The tendons of a hand orthosis end at the fingertip, on a cap worn over a knit glove 0.5 mm thick. The fingertip is 15 mm thick, and its round end is centred 13 mm beyond the last joint; the cap must stay at least 8 mm clear of that joint. A 0.5 mm line on the palm side is knotted to the cap and pulls it back toward the hand with up to 34 N. On the back, a woven tape 10 by 0.4 mm pulls the other way round the joint and must be fixed by sewing. A 5 mm hook-and-loop band goes round the cap, which is also stitched to the glove. The order is 40 a year, and the cap must go on over fingers that vary a little.

Both tendons pull toward the hand, so the cap would slide off backward if it only gripped. A stirrup over the fingertip, 14 mm wide and 1.2 mm thick, bears on the round end and takes the pull.

Behind it is a ring 5 mm long, as wide as the band. It has a 7.5 mm opening at one side and 0.8 mm sides, but the stirrup ties the two sides of the opening together, so the ring can hardly spring open or be drawn down by its band. Its 16 mm bore suits a 15 mm fingertip with 0.5 mm of knit on each side; a thicker one is pinched, and on a thinner one the cap is loose. So the cap as drawn misses the need to go on over fingers that vary. It must be printed in sizes, each with a bore 1 mm wider than the bare fingertip; powder printing needs no tools for them. The palm side is 3.2 mm thick and has a 0.9 mm hole: the line passes through and is knotted in front.

On the back the tape runs through a tunnel 10.6 by 0.6 mm, comes out of a window in the stirrup, and folds back over the tunnel's roof to be stitched to itself. No clamp is needed.

The two 1.2 mm stitch holes lie opposite the opening, 4 mm apart round the finger and midway along the ring, with 1.9 mm of wall before and behind each. Their stitches keep the cap on the glove; the stirrup carries the pull. PA12 powder printing forms ring, tunnel and stirrup in one piece.

The part in CadQuery (millimetres):

```python
"""Fingertip cap. X runs toward the tip from the ring's rear edge, 9.5 mm beyond the last joint; the palm side is -Y."""

import cadquery as cq

LEAD_IN = 0.4
TAPE_W = 10
KNOT_D = 0.9
FINGER, LITTLE, THUMB = ((38, 9.5), (25, 8.5), (13, 7.5)), ((32, 8.5), (22, 8.5), (13, 7.5)), ((30, 10), (16, 8.5))
LINKS = {"thumb": THUMB, "index": FINGER, "middle": FINGER, "ring": FINGER, "little": LITTLE}
KNIT_T = 0.5
GUIDE_SIDE, GUIDE_PALM, GUIDE_BACK, TUNNEL_T, TAPE_PLAY, STITCH_D, STITCH_PITCH = 0.8, 3.2, 2, 0.6, 0.6, 1.2, 4
CAP_W = 5
STIRRUP_W = 14
STIRRUP_T = 1.2
WINDOW_L = 1.4
GUIDE_X = {THUMB: (12, 11.5), FINGER: (13.5, 10.5, 9.5), LITTLE: (12.5, 9.5, 9.5)}  # rear edges, from each link's joint


def bore(d, depth, lead=LEAD_IN):
    """A hole with its lead-in, down from z = 0."""
    return (
        cq.Workplane("XZ")
        .polyline([(0, 0), (d / 2 + lead, 0), (d / 2, -lead), (d / 2, -depth), (0, -depth)])
        .close()
        .revolve(360, (0, 0), (0, 1))
    )


def eye_y(radius, side):
    """Where the flexor (side -1) or the extensor's tape passes a guide."""
    return side * (radius + KNIT_T + (TUNNEL_T if side > 0 else GUIDE_PALM) / 2)


def guide_ring(radius, width):
    """A ring that is open at one side. On the cap, the stirrup ties the two sides of the opening together.
    The extensor is a tape here, and runs in a tunnel."""
    inside = radius + KNIT_T
    tunnel = (
        cq.Workplane("YZ")
        .circle(inside + TUNNEL_T)
        .extrude(width)
        .intersect(cq.Workplane("YZ").center(inside, 0).rect(2 * inside, TAPE_W + TAPE_PLAY).extrude(width))
    )
    opening = cq.Workplane("YZ").center(0, inside).rect(radius, 2 * inside).extrude(width)
    stitches = (
        cq.Workplane("XY")
        .center(width / 2, 0)
        .rarray(1, STITCH_PITCH, 1, 2)
        .circle(STITCH_D / 2)
        .extrude(-2 * inside)
    )
    return (
        cq.Workplane("YZ")
        .center((GUIDE_BACK - GUIDE_PALM) / 2, 0)
        .ellipse(inside + (GUIDE_BACK + GUIDE_PALM) / 2, inside + GUIDE_SIDE)
        .extrude(width)
        .cut(cq.Workplane("YZ").circle(inside).extrude(width))
        .cut(tunnel)
        .cut(opening)
        .cut(stitches)
    )


digit = "index"

(length, radius), mouth = LINKS[digit][-1], GUIDE_X[LINKS[digit]][-1]
inside = radius + KNIT_T
centre = cq.Plane(origin=(length - mouth, 0, 0), xDir=(-1, 0, 0), normal=(0, 0, 1))
front = cq.Workplane("XY", origin=(CAP_W, 0, 0))

stirrup = (
    cq.Workplane(centre)
    .sphere(inside + STIRRUP_T)
    .cut(cq.Workplane(centre).sphere(inside))
    .intersect(front.box(2 * inside, 4 * inside, STIRRUP_W, centered=(False, True, True)))
    .cut(front.box(WINDOW_L, 2 * inside, TAPE_W + TAPE_PLAY, centered=(False, False, True)))
)
knot_hole = bore(KNOT_D, 2 * inside).rotate((0, 0, 0), (0, 1, 0), -90).translate((0, eye_y(radius, -1), 0))

result = stirrup.union(guide_ring(radius, CAP_W)).cut(knot_hole)
```
